Behind a rover's rear wall sit two battery packs, each drawn out through an opening 76 mm wide and 122 mm high. A removable hatch closes each opening against rain and dust; that makes two a year. From the opening's centre, M3 nuts are set in the wall at 43 mm to either side and 68 mm up and down. A foam pad glued to the hatch's inner face presses on the pack's handle, 18 × 96 mm and upright, and holds the pack in its plug. On rough ground the pack pushes back with up to 50 N. Other fittings leave 54 mm to either side of the centre and 90 mm up and down.

The hatch is a flat plate, cut by laser from 1.5 mm 5052 and powder coated. The wall behind it is flat too, so there is nothing to bend.

I make it 106 × 162 mm. It laps the opening by 15 mm at the sides and 20 mm above and below, which covers the nuts and leaves at least 10 mm from each screw to the edge. At 53 mm from the centre it just keeps inside the room at the sides.

The pack's 50 N bend the plate most between the upper and lower screws, 136 mm apart. Taken at one point in the middle, they give 50 × 136/4 = 1,700 N mm, or 43 MPa across the plate's width of 106 mm, so 1.5 mm is plenty. The holes are 3.4 mm and the corners are rounded to 3 mm, because hands go there at every battery change.

CAD program (OpenSCAD, mm):

```openscad
// Battery hatch, drawn lying flat: x to the side, y up the wall and z outward, from the opening's centre on the wall's outer face.

$fn = 96;
eps = 0.01;

CLEAR = 3.4;  // M3

SKIN_T = 1.5;
HATCH = [106, 162];
HATCH_R = 3;
HATCH_SCREWS = [43, 68];

module centred(size, r) {
    offset(r = r)
        square([size.x - 2 * r, size.y - 2 * r], center = true);
}

module battery_hatch() {
    difference() {
        linear_extrude(SKIN_T)
            centred(HATCH, HATCH_R);

        for (x = [-1, 1] * HATCH_SCREWS.x, y = [-1, 1] * HATCH_SCREWS.y)
            translate([x, y, -eps])
                cylinder(d = CLEAR, h = SKIN_T + 2 * eps);
    }
}

battery_hatch();
```
